On a water cannon, a fixed stainless pipe bend feeds a swivel about which the barrel rises. Design the connection from bend to swivel. The datum is the swivel's end face; depths run toward the bend.
- Bend: 88.9 × 5.5, its end at 30.
- Swivel housing: 150 across, with a centring recess 108 wide and 4 deep.
- A rotating spigot, 89.6, enters 18 deep. Its O-ring, 84 × 3.5, lies at 10.2 to 15. Its retaining ring, 97 across, lies 1 to 4 beyond the face, against the first bearing.
- Six M6 × 80 screws on a 138 circle, at 60 to 280 degrees in steps of 44, pass you and the housing; their threads lie 58 to 68 beyond the face.
- Leakage must not reach the bearings; 258 degrees points nearly down, 13 degrees off; straight down is 245. The cannon also works on slopes up to 20 degrees.
- 10 bar, test 16; recoil 3.6 kN, 159 from the face.
- 100 a year.

One piece has to seal, centre and carry. At work the pressure gives 6.4 kN, and recoil a moment of 3.6 × 0.159 = 0.57 kNm. The worst screw sees about 4.5 kN, half the 9 kN proof load of a stainless M6.

I turn it from 304 hollow bar, to suit the bend. A disc 150 across and 20 thick tapers to the pipe's diameter at 30. Counterbores leave 12.5 under the screw heads, so the screws end 67.5 beyond the face, almost through their threads.

A pilot of 107.88, 3.5 high, centres the housing; its bore of 100 clears the retaining ring by 1.5 all round. The 90 mm seal bore ends at 19, 1 beyond the spigot. Its mouth is opened to 93 and tapers in, so the O-ring isn't cut.

A 3 mm weep hole, 3.75 behind the face, lies between seal and bearings. A plain mouth with the hole at 258 degrees doesn't keep them dry: the hole opens 13 degrees off the lowest point, and the pilot's bore lies 3.5 lower than the mouth's floor, so a leak runs over the edge and stands over 4 deep against the first bearing before the hole drains it. So I turn a catch groove into the mouth, 100 across and from 2 to 5.5 behind the face, which leaves the drill 0.25 to each wall, and point the weep hole straight down, at 245 degrees, where 6 of metal still part it from the nearest screw's hole. It opens at the groove's lowest point, 3.5 below the edge; on a slope of 20 degrees its lower rim is still 50 × cos 18.3° − 46.5 = 1 below. At 258, it could lie 33 degrees off there, above the edge. Face, pilot and bore keep stock until the bend is welded on, and are then finished in one set-up, so they stay true to each other.

CAD program (CadQuery, mm):

```python
"""Swivel flange. z = 0 is the swivel's end face, and the bend lies at -z. stock: what is left on face, pilot and bore until the return bend is welded on."""

import math
import cadquery as cq

PIPE_D = 88.9
SEAL_D = 90
WATER_BORE = 78
SWIVEL_D = 150
SWIVEL_PCD = 138
SPIGOT_IN = 18
INLET_FLANGE_LENGTH = 30
PILOT_D = 108
PILOT_H = 3.5
PILOT_PLAY = 0.12
WEEP_DEPTH = 3.75
WEEP_ANGLE = 245  # straight down
CATCH_D = 100  # the groove in the mouth that leads a leak to the weep hole
CLEAR = 6.6
HEAD = 10
SWIVEL_GRIP = 12.5  # under the heads of the tie screws

stock = 0

back = -INLET_FLANGE_LENGTH
d, bore = PILOT_D - PILOT_PLAY + 2 * stock, SEAL_D - 2 * stock
edge = 0.5 + stock  # chamfer on the rim and the pilot

# The half section through (diameter, z)
body = [
    (WATER_BORE, back),
    (PIPE_D + 1, back),
    (104, -20),
    (SWIVEL_D - 2 * 3, -20),
    (SWIVEL_D, -20 + 3),
    (SWIVEL_D, stock - edge),
    (SWIVEL_D - 2 * edge, stock),
]
pilot = [
    (d, stock),
    (d, PILOT_H - edge),
    (d - 2 * edge, PILOT_H),
    (100, PILOT_H),
    (100, 0),
]
catch = [
    (SEAL_D + 3, 0),
    (SEAL_D + 3, -2),
    (CATCH_D, -2),
    (CATCH_D, -5.5),
    (SEAL_D + 3, -5.5),
]
seat = [
    (bore, -9.5 - 2.5 * stock),
    (bore, -SPIGOT_IN - 1),
    (WATER_BORE, -SPIGOT_IN - 1),
]
part = (
    cq.Workplane("XZ")
    .polyline([(diameter / 2, z) for diameter, z in body + pilot + catch + seat])
    .close()
    .revolve(360, (0, 0, 0), (0, 1, 0))
)

# What passes the seal runs out here, from the lowest point of the catch groove, and not into the bearings.
way = cq.Vector(math.cos(math.radians(WEEP_ANGLE)), math.sin(math.radians(WEEP_ANGLE)), 0)
weep = (
    cq.Workplane(cq.Plane(way * (SEAL_D / 2) + cq.Vector(0, 0, -WEEP_DEPTH), (0, 0, 1), way))
    .circle(3 / 2)
    .extrude((SWIVEL_D - SEAL_D) / 2 + 1)
)

# clear of the swivel's worm drive and of the return bend
swivel_screws = cq.Workplane("XY", origin=(0, 0, -20)).polarArray(SWIVEL_PCD / 2, 60, 264 / 6, 6, fill=False)
holes = swivel_screws.circle(CLEAR / 2).extrude(20)
heads = swivel_screws.circle((HEAD + 1) / 2).extrude(20 - SWIVEL_GRIP)

result = part.cut(weep).cut(holes).cut(heads)
```
